Housing for one wheel bearing of a 63 t rail cart; eight per cart, 240 a year, ideally one part for left, right, front and rear.

Datum: axle centre and bearing mid-plane. It seats on two flat faces at right angles, each 115 from the axle: one above, one toward the cart's middle. On each face:
- two M20 bolts, 166 from the axle, ±25 from mid-plane, in 26 mm insulating bushes;
- a 140 × 20 mm laminate key, centred 65 from the axle on the same side, pressed in 6 deep.

It must shift 2 mm either way along each face. A 68 × 100 mm clamp plate is centred on each bolt pair. The box may be live, so nothing of it may touch that plate.

Bearing: 100 × 180 × 46, loaded from the open side, where a bolted cover closes it. A 150 × 12 seal sits opposite, on a 120 mm collar that turns with the axle. The wheel is 75 from mid-plane. Load up to 128 kN up, with 22 kN sideways.

The load passes from bearing to upper face, so the body is a compact ring with two feet. Ductile iron, sand cast with a cored bore, forms that shape and takes knocks. It parts at mid-plane with 1.5° of draft.

It is symmetric about its diagonal. Turned over, either foot can be the upper one, so one casting serves all eight places.

The box is 100 mm wide, 25 short of the wheel. The bore is 180.02 mm with a shoulder behind the bearing, then 150 for the seal. Six M10 threads for the cover lie on a 103 mm radius, also symmetric about the diagonal.

The feet reach 200 mm from the axle and are 28 thick. Their slots, 30.5 × 26.5 mm, give the 2 mm setting around the bushes. Key beds are 0.08 mm tight and 6 deep.

The milled bolt seat begins 125 mm from the axle. The clamp plate begins at 132, so 5 mm remains at full setting.

CAD program (build123d, mm):

```python
"""Bearing box. Symmetric about its diagonal, so that one casting serves all eight places. Each foot is slotted, to slide on its bolts, together with its key, when the other is shimmed.

Drawn with the axle along Z and the open side toward +Z; the two seating faces look toward +X and +Y, and either can be the upper one on the cart."""

import math
from build123d import *

box_face = 115                              # axle to the two feet of a bearing box
box_set = 2                                 # how far a bearing box can be set either way
wheel_bearing = (100, 180, 46)              # 22220: bore, outside, width
ring_fit = 0.02                             # H7 for the outer rings
box_w, box_r, wing_l, wing_t, box_corner = 100, 120, 200, 28, 85
box_bolt_at, box_bolt_side = 166, 25
bolt_seat_at = 125                          # where the milled seat begins: its step keeps off the clamp plate at every setting
foot_key, foot_key_at = (140, 20, 20), 65   # length, width, height; its middle from the axle
key_in_box, key_press = 6, 0.08             # it is driven into the box's foot
key_bed = (foot_key[0] - key_press, foot_key[1] - key_press)
cast_stock, cast_draft = 3, 1.5
box_seal = (120, 150, 12)
seal_floor, lip_d = -42, 124
bush_hole_d = 26.5
cover_bolt_r, cover_bolts, cover_bolt_start = 103, 6, 15
coarse_pitch = {4: 0.7, 5: 0.8, 6: 1, 8: 1.25, 10: 1.5, 12: 1.75, 16: 2, 20: 2.5}
HIGH = (Align.CENTER, Align.CENTER, Align.MAX)


def outline(*corners):
    """A closed sketch through corners (x, y), or (x, y, radius) where the corner is rounded."""
    with BuildSketch() as sketch:
        Polygon(*[c[:2] for c in corners], align=None)
        for x, y, radius in (c for c in corners if len(c) == 3):
            fillet(sketch.vertices().sort_by_distance((x, y, 0))[0], radius)
    return sketch.sketch


def section(*corners):
    """Half the section of a round piece, as corners (radius, z), ready to revolve about Z."""
    return Plane.XZ * outline(*corners)


def polar(radius, angle):
    return radius * math.cos(math.radians(angle)), radius * math.sin(math.radians(angle))


def circle_of(radius, count, start=0):
    return [polar(radius, start + 360 * k / count) for k in range(count)]


def drill_point(d):
    return d / 2 / math.tan(math.radians(59))


def blind_hole(d, depth):
    """What a drill takes out, down from z = 0, with its point."""
    with BuildPart() as part:
        revolve(section((0, 0), (d / 2, 0), (d / 2, -depth), (0, -depth - drill_point(d))), Axis.Z)
    return part.part


def box_outline(inset):
    """Two feet at right angles and the round body between them, with stock on the feet."""
    foot, inside, end, r = box_face + cast_stock + 1 - inset, box_face - wing_t - cast_stock - 1 + inset, inset - wing_l - 1, box_r + 1 - inset
    root, corner = -math.sqrt(r ** 2 - inside ** 2), box_corner - cast_stock - inset / 2
    with BuildSketch() as sketch:
        with BuildLine():
            Polyline((inside, root), (inside, end), (foot, end), (foot, corner), (corner, foot), (end, foot), (end, inside), (root, inside))
            ThreePointArc((root, inside), polar(r, 225), (inside, root))
        make_face()
        fillet([sketch.vertices().sort_by_distance(p)[0] for p in ((root, inside, 0), (inside, root, 0))], 12 + inset)
    return sketch.sketch


def make_box_casting():
    """The corner bearing box as cast, before its bore: parted in the middle, with draft both ways."""
    half = box_w / 2 + cast_stock
    face = box_outline(half * math.tan(math.radians(cast_draft)))
    with BuildPart() as part:
        loft([Pos(0, 0, -half) * face, box_outline(0), Pos(0, 0, half) * face], ruled=True)
    return part.part


ring_seat_r = (wheel_bearing[1] + ring_fit) / 2
box_bore = [(lip_d / 2, -box_w / 2), (lip_d / 2, seal_floor), (box_seal[1] / 2, seal_floor), (box_seal[1] / 2, -wheel_bearing[2] / 2 - 1), (box_seal[1] / 2 + 1, -wheel_bearing[2] / 2),
            (ring_seat_r, -wheel_bearing[2] / 2), (ring_seat_r, box_w / 2 - 1), (ring_seat_r + 1, box_w / 2)]
cover_holes = circle_of(cover_bolt_r, cover_bolts, cover_bolt_start)
cover_thread_l, cover_hole_l = 18, 24
box_feet = [Location(), Location(Plane((0, 0, 0), (0, 1, 0), (0, 0, -1)))]      # the second foot is the first, turned about the diagonal
box_clamp_seats = [foot * Location(Plane((box_face - wing_t, -box_bolt_at, 0), (0, 1, 0), (-1, 0, 0))) for foot in box_feet]
clamp_bolts = [(0, s * box_bolt_side) for s in (-1, 1)]
box_bolt_seats = [seat * Pos(*p) for seat in box_clamp_seats for p in clamp_bolts]
box_key_seats = [foot * Location(Plane((box_face - key_in_box, -foot_key_at, 0), (0, 1, 0), (1, 0, 0))) for foot in box_feet]
bush_slot = (bush_hole_d + 2 * box_set, bush_hole_d)

with BuildPart() as part:
    add(make_box_casting())
    with Locations((box_face, box_face, 0)):
        Box(3 * wing_l, 3 * wing_l, box_w, align=(Align.MAX, Align.MAX, Align.CENTER), mode=Mode.INTERSECT)
    with Locations(*[foot * Pos(box_face - wing_t, -bolt_seat_at) for foot in box_feet]):
        Box(20, wing_l, box_w, align=(Align.MAX, Align.MAX, Align.CENTER), mode=Mode.SUBTRACT)
    revolve(section((0, -box_w / 2), *box_bore, (0, box_w / 2)), Axis.Z, mode=Mode.SUBTRACT)
    with BuildSketch(*box_bolt_seats):
        SlotOverall(*bush_slot)
    extrude(amount=-wing_t, mode=Mode.SUBTRACT)
    with BuildSketch(*box_key_seats):
        SlotOverall(*key_bed)
    extrude(amount=key_in_box, mode=Mode.SUBTRACT)
    with Locations(*[(x, y, box_w / 2) for x, y in cover_holes]):
        Cylinder(10 / 2, cover_thread_l, align=HIGH, mode=Mode.SUBTRACT)    # M10
        add(blind_hole(10 - coarse_pitch[10], cover_hole_l), mode=Mode.SUBTRACT)

result = part.part
```
